The turning top of a quadcopter's outrunner motor joins its magnet ring, shaft and propeller. Datum: the motor's axis, z up from the mounting face.

- Shaft: 2.99 mm, hardened; its upper end is at z = 16.4, and the last 0.8 mm tapers to 2.39 mm. A bearing shim's top face is at z = 11.6.
- Steel magnet ring: 25.5 mm bore, 27.5 mm outside, top at z = 11.
- 14 magnets inside that ring, 4.2 mm wide, tops at z = 9.8, evenly spaced.
- Fixed coils reach z = 11.1, out to radius 10.1. Their steel core reaches z = 9.9, out to radius 11.
- Propeller: seat at z = 17.5, hub 7.5 mm high with a 5.1 mm bore, then a 1.6 mm washer and an M5 lock nut 6.2 mm high.
- Loads: 4.8 N upward and 0.056 N m at 13,800 rpm; crashes strike the propeller.
- The coils shed 16 W in bursts and need air.
- Must run in balance.
- 4,000 a year.

Propeller strikes bend the stud, so I make it in one piece with the bell, from 7075-T6 bar, stronger than the common 6061. The stud stands 15.9 mm above its seat: hub, washer and nut take 15.3 mm, and the last 0.6 mm is chamfer, so full thread passes the nut.

Turning keeps stud, shaft bore and ring seat on one axis. The bore is 2.97 mm, a 0.02 mm press on the shaft, which stops on a flat floor. Two M2 grub screws lock it from opposite sides and so balance each other.

A 25.54 mm spigot presses into the magnet ring. Below it, 14 milled pockets, 4.3 mm wide and 1 mm deep, space the magnets.

The underside lies at z = 11.6, against the shim and 0.5 mm above the coils. Three curved windows, 4.4 mm wide, let air through. The part is anodised black.

The model, in CadQuery:

```python
"""Motor bell."""

import math

import cadquery as cq

MOTOR_D = 27.5
TUBE_TOP = 11.2
BEARING_BORE = 3
MAGNETS = 14
MAGNET_W = 4.2
RING_TOP = 11
RING_BORE = 25.5
SPIGOT_H, SPIGOT_BORE, SPIGOT_PRESS = 1.2, 23, 0.04
COMB_H, POCKET_W = 1, MAGNET_W + 0.1  # teeth under the spigot space the magnets, and lead the flux ring on
POCKET_FLOOR = RING_TOP - SPIGOT_H
SHIM_T = 0.4
BELL_UNDER = TUBE_TOP + SHIM_T
BELL_RIM, BELL_SHOULDER, BELL_CONE_TOP = 11.4, (11.9, 13), 13.6
BOSS_D, BOSS_TOP = 12, 17.5
WINDOWS, WINDOW_R, WINDOW_W, WINDOW_ARC = 3, 9, 4.4, 22
STUD_D = 5
STUD_TOP = 33.4
STUD_EDGE = 0.6
SHAFT_D = BEARING_BORE - 0.01  # a slip fit: the rotor slides into its bearings with no load on their balls
SHAFT_TO = 16.4
SHAFT_PRESS = 0.02
SHAFT_DRILL = 2.8
UNREAMED = 0.5
GRUB_D = 2
GRUB_Z = 14.8
LEAD_IN = 0.3


def bell_window():
    """An arc slot with round ends, centred on +x."""
    inner, outer = WINDOW_R - WINDOW_W / 2, WINDOW_R + WINDOW_W / 2
    x, y = math.cos(math.radians(WINDOW_ARC / 2)), math.sin(math.radians(WINDOW_ARC / 2))
    return (
        cq.Workplane("XY", origin=(0, 0, BELL_UNDER))
        .moveTo(outer * x, -outer * y)
        .threePointArc((outer, 0), (outer * x, outer * y))
        .tangentArcPoint((inner * x, inner * y), relative=False)
        .threePointArc((inner, 0), (inner * x, -inner * y))
        .tangentArcPoint((outer * x, -outer * y), relative=False)
        .close()
        .extrude(BELL_CONE_TOP - BELL_UNDER)
    )


spigot, low, socket = (RING_BORE + SPIGOT_PRESS) / 2, POCKET_FLOOR - COMB_H, (SHAFT_D - SHAFT_PRESS) / 2
bell = (
    cq.Workplane("XZ")
    .polyline([
        (0, SHAFT_TO), (SHAFT_DRILL / 2, SHAFT_TO), (SHAFT_DRILL / 2, SHAFT_TO - UNREAMED), (socket, SHAFT_TO - UNREAMED),
        (socket, BELL_UNDER + LEAD_IN), (socket + LEAD_IN, BELL_UNDER), (SPIGOT_BORE / 2, BELL_UNDER), (SPIGOT_BORE / 2, low),
        (spigot - LEAD_IN, low), (spigot, POCKET_FLOOR), (spigot, RING_TOP), (MOTOR_D / 2, RING_TOP), (MOTOR_D / 2, BELL_RIM), BELL_SHOULDER,
        (BOSS_D / 2, BELL_CONE_TOP), (BOSS_D / 2, BOSS_TOP), (STUD_D / 2, BOSS_TOP), (STUD_D / 2, STUD_TOP - STUD_EDGE),
        (STUD_D / 2 - STUD_EDGE, STUD_TOP), (0, STUD_TOP)])
    .close()
    .revolve(360, (0, 0, 0), (0, 1, 0))
)

window = bell_window()
for i in range(WINDOWS):
    bell = bell.cut(window.rotate((0, 0, 0), (0, 0, 1), i * 360 / WINDOWS))

pockets = (
    cq.Workplane("XY", origin=(0, 0, low))
    .polarArray(RING_BORE / 2, 0, 360, MAGNETS)
    .rect(POCKET_W, POCKET_W)
    .extrude(COMB_H)
)
grubs = cq.Workplane("XZ", origin=(0, 0, GRUB_Z)).circle(GRUB_D / 2).extrude(BOSS_D / 2, both=True)

result = bell.cut(pockets).cut(grubs)
```
